- The fixed core of a flooded underwater motor: it carries the windings outside, the shaft's bushes inside, and bolts to a plastic pod.
- Pod: 39 mm across, 18 mm bore, two M3 screws from the front at 14 mm either side of the axis, reaching 4.5 mm past the pod's end.
- Windings: 10 mm bore, 24 mm long, bonded on. The magnets run 0.4 mm outside them.
- Bushes: 7.04 mm outside, pressed in from both ends. Their flanges seat 35 mm apart, the front one 3 mm inside the pod.
- A 5 mm cable passes forward 14 mm off the axis, a quarter turn from the screws. Cooling water enters from the pod 13 mm off the axis, opposite.
- Torque 0.5 N m, 0.7 at peak. Thrust 64 N on either bush.
- Sea water. 480 a year.

With magnets only 0.4 mm from the windings, everything must share one axis. A single turned piece of 6061 does that, and it leads the windings' heat into the water. It is anodised against the sea.

A 39 mm flange, 5 mm thick, closes the pod, and a 17.8 mm pilot centres it. Behind it runs a tube of 9.94 mm, which leaves a thin gap for adhesive in the windings' 10 mm bore. A shoulder 13 mm across and 2 mm high sets their place. At peak, 0.7 N m on the bonded area is 700 / 5 / 754 = 0.19 MPa of shear, little for an epoxy.

The 7 mm bore runs right through, so both bushes press into the same hole with 0.04 mm of interference. The tube's wall there is 1.5 mm.

The flange has two M3 threads, a 7.5 mm hole for the cable and a 4 mm hole for the water.

The model, in CadQuery:

```python
"""Stator base. z runs forward along the axis; the pod's end, on which the flange seats, is at z = -28."""

import cadquery as cq

EDGE = 0.5
HUB_R = 19.5
POD_L = 28
POD_BORE = 18
POD_SCREW_Y = 14
LEAD_X = 12.5
FLOOD_X = -13
FLOOD_D = 4
MOTOR_FLANGE_T, PILOT_L, STATOR_SEAT, BEARING_TUBE_D, BEARING_TUBE_L = 5, 3, 2, 10, 27
BUSH_D = 7
STATOR_Z = -POD_L - MOTOR_FLANGE_T - STATOR_SEAT
TUBE_END_Z = -POD_L - MOTOR_FLANGE_T - BEARING_TUBE_L
SIDES = (1, -1)

STATOR_BASE_PROFILE = [
    (POD_BORE / 2 - 0.1 - EDGE, PILOT_L - POD_L), (POD_BORE / 2 - 0.1, PILOT_L - POD_L - EDGE), (POD_BORE / 2 - 0.1, -POD_L), (HUB_R, -POD_L),
    (HUB_R, -POD_L - MOTOR_FLANGE_T), (BEARING_TUBE_D / 2 + 1.5, -POD_L - MOTOR_FLANGE_T), (BEARING_TUBE_D / 2 + 1.5, STATOR_Z),
    (BEARING_TUBE_D / 2 - 0.03, STATOR_Z), (BEARING_TUBE_D / 2 - 0.03, TUBE_END_Z + 0.3), (BEARING_TUBE_D / 2 - 0.33, TUBE_END_Z)]

base = (
    cq.Workplane("XZ")
    .polyline([(BUSH_D / 2, PILOT_L - POD_L), *STATOR_BASE_PROFILE, (BUSH_D / 2, TUBE_END_Z)])
    .close()
    .revolve(360, (0, 0, 0), (0, 1, 0))
)

# Lead, flood and screw holes through the flange
result = (
    base.copyWorkplane(cq.Workplane("XY", origin=(0, 0, -POD_L)))
    .pushPoints([(LEAD_X + 1.5, 0)])
    .hole(7.5, MOTOR_FLANGE_T + 1)
    .pushPoints([(FLOOD_X, 0)])
    .hole(FLOOD_D, MOTOR_FLANGE_T + 1)
    .pushPoints([(0, s * POD_SCREW_Y) for s in SIDES])
    .hole(3, MOTOR_FLANGE_T + 1)
)
```
